- Sits between the screw heads and the hub of a carbon propeller on a cargo drone, and protects the laminate.
- Hub: 62 mm across, flat, with a 10 mm centre bore. The plate must not overhang it.
- Four M6 button-head screws on a 40 mm circle, equally spaced. Their heads are 10.5 mm across, and the hub's holes 6.2 mm.
- The screws' clamping must pass 40 N m to the propeller by friction alone. Thrust reaches 600 N.
- Turns at up to 2,320 rpm in rain and dust, so it must be balanced by its shape.
- 800 a year.

Friction settles the clamping: 40 N m at a 20 mm radius is 2 kN, which at a friction of 0.2 needs 10 kN. Thrust can take another 0.6 kN off the seat, so each screw must give about 2.65 kN. A bare screw head has about 56 mm² on the laminate, so it would press with 47 MPa. Spread over this plate's 2,390 mm², the same clamping averages about 4 MPa.

I use a 3 mm disc of 6061-T6, which is light. Bare aluminium corrodes where it touches carbon in the rain, so the disc is black anodised all over after cutting. At 58 mm across it covers nearly the whole hub and stays 2 mm inside its edge. Laser cutting gives the outline and all holes in one pass, with no tool.

The four holes are 6.6 mm, so the hub and not the plate guides the screws. There is a 12 mm hole in the middle. Everything is symmetrical about the axis, which keeps the balance.

CAD program (build123d, mm):

```python
"""Propeller plate."""

import math
from build123d import *

CLEAR = {3: 3.4, 4: 4.5, 5: 5.5, 6: 6.6, 8: 9, 10: 11}
SPIGOT_D = 10
PROP_PCD = 40
PROP_PLATE_D = 58
PROP_PLATE_T = 3
UP = (Align.CENTER, Align.CENTER, Align.MIN)


def polar(radius, angle):
    return radius * math.cos(math.radians(angle)), radius * math.sin(math.radians(angle))


PROP_SCREWS = [polar(PROP_PCD / 2, 45 + 90 * k) for k in range(4)]

with BuildPart() as part:
    Cylinder(PROP_PLATE_D / 2, PROP_PLATE_T, align=UP)
    Hole(SPIGOT_D / 2 + 1)
    with Locations(PROP_SCREWS):
        Hole(CLEAR[6] / 2)

result = part.part
```
